Two of these hang a power strip on the back of a server rack; 20,000 are needed a year.

- The rack has keyholes in sheet up to 2 mm thick, with a 13 mm entry and a 6.5 mm slot. The strip is offered up, dropped into the slots, and later lifted off, all without tools.
- The peg stands on the strip's flat steel back, 1.2 mm thick, over a closed M4 nut. The thread starts 0.3 mm below the surface and is 7.1 mm deep.
- One peg may have to carry the full 130 N, across its axis.
- The strip's back must stay at least 1 mm off the rack sheet, and the peg may reach at most 10 mm from the back.
- Dry indoor air.

A keyhole needs a neck between two shoulders. That is a round part, so it is turned from free-cutting steel bar in one chucking, then tumbled and zinc plated.

The neck is 6.3 mm across for the 6.5 mm slot and 2.5 mm long for 2 mm sheet. The 12 mm head passes the 13 mm entry and overlaps the slot by more than 2 mm a side. The 16 mm base, 2 mm thick, spreads the load on the thin back and keeps it off the rack.

A 4.3 mm bore takes an M4 countersunk screw, sunk into the head so that nothing catches in the keyhole. It leaves a 1 mm wall in the neck. With 130 N at the neck's far end, the root sees 130 x 2.5 / 19.2 = 17 MPa. Chamfers of 0.4 mm on the rims help the peg find the hole. The whole peg is 7.5 mm long.

The model, in CadQuery:

```python
"""Mounting peg."""

import cadquery as cq

PEG_BASE, PEG_NECK, PEG_HEAD = (16, 2), (6.3, 2.5), (12, 3)  # diameter, length; for keyhole slots from 6.5 wide
PEG_BORE, PEG_SINK, PEG_EDGE = 4.3, 9, 0.4

peg = (
    cq.Workplane("XY")
    .circle(PEG_BASE[0] / 2).extrude(PEG_BASE[1])
    .faces(">Z").workplane().circle(PEG_NECK[0] / 2).extrude(PEG_NECK[1])
    .faces(">Z").workplane().circle(PEG_HEAD[0] / 2).extrude(PEG_HEAD[1])
)
rims = peg.edges("%CIRCLE").filter(
    lambda e: e.radius() > PEG_NECK[0] / 2 + 1 and e.Center().z > PEG_BASE[1] / 2
)
peg = rims.chamfer(PEG_EDGE)

result = peg.faces(">Z").workplane().cskHole(PEG_BORE, PEG_SINK, 90)
```
